Design the pipe that brings grinding oil to the diamond disc which dresses the wheel of a gear grinder. All positions are from the disc's axis, in the disc's own plane.

- Supply: a hole 8 mm across and 9 mm deep in the top of a steel table. Its mouth is 80 mm below the axis and 103 mm to one side. A 5 mm cross drilling feeds it, centred 9 mm below the mouth.
- Target: the disc is 120 mm across and runs in a cup 132 mm across. The cup has a 10 mm hole at axis height, facing the supply.
- The cup is drawn off along the disc's axis to change the disc, and the pipe should stay in place.
- A step in the table, 10 mm high, begins 12 mm from the supply hole's axis, toward the disc.
- Oil arrives at up to 5 bar, and the whole table travels at 250 mm/s.
- Yearly need: 40.

The oil has to rise 80 mm and turn toward the disc, so one tube with one right-angle bend is enough. I use brass C260, 7.94 mm outside with a 0.8 mm wall. It bends easily and does not rust. The bend's radius of 16 mm is twice the diameter.

The pipe ends 1 mm short of the cup, and the oil jumps the gap through the cup's hole. If the pipe went into that hole, the cup could not be drawn off sideways. The jet leaves a 6.3 mm bore and has a 10 mm hole to pass.

The foot goes 6 mm into the table and is glued. Its end then stays 0.5 mm above the cross drilling and does not cover it. Even with the outlet blocked, 5 bar pushes the pipe out with only 0.5 MPa · 49 mm² = 25 N, spread over 150 mm² of adhesive. No nut or flange is needed, and the pipe clears the step in the table.

CAD program (build123d, mm):

```python
"""Oil pipe.

The origin is the grinding wheel's centre, not the disc's: the disc's axis runs along y at x = -240, z = 0,
and the disc's plane is y = -30. z points up from the table, x from the supply hole toward the disc.
"""

from collections import namedtuple
from build123d import *

CUT = Mode.SUBTRACT
Guide = namedtuple("Guide", "size width height waist pitch screw hole head sink top gap wide body flange long steel along across thread deep rail_grams block_grams")
GUIDE_20 = Guide(20, 20, 17.5, 14.6, 60, 5, 6, 9.5, 8.5, 30, 4.6, 44, 44, 8, 77.5, 50.5, 36, 32, 5, 6, 2.21, 300)
PAD_W = -192
DRESSER_HEAD_U, ROLL_AHEAD = -245, 5  # x of the middle of the housing that holds the disc's spindle; the disc's axis lies so far ahead of it, toward the wheel
ROLL_AT = (DRESSER_HEAD_U + ROLL_AHEAD, -30)
TRAVERSE = ((-405, -205), (-361, 364), (PAD_W + GUIDE_20.top, -128))
TABLE = ((-365, -217), (-300, 150), (TRAVERSE[2][1] + GUIDE_20.top, -80))
CUP_D = 132
OIL_WAY, OIL_PIPE = (-343, 128), (7.938, 0.8, 16)  # the coupling on the table; the pipe to the disc: outside, wall, bend
OIL_PIPE_FOOT = (OIL_WAY[0], ROLL_AT[1], TABLE[2][1] - 6)

(u, y, w), (d, wall, bend) = OIL_PIPE_FOOT, OIL_PIPE
with BuildPart() as pipe:
    with BuildLine():
        FilletPolyline((u, y, w), (u, y, 0), (ROLL_AT[0] - CUP_D / 2 - 1, y, 0), radius=bend)
    with BuildSketch(Plane.XY.offset(w)):
        with Locations((u, y)):
            Circle(d / 2)
            Circle(d / 2 - wall, mode=CUT)
    sweep()

result = pipe.part
```
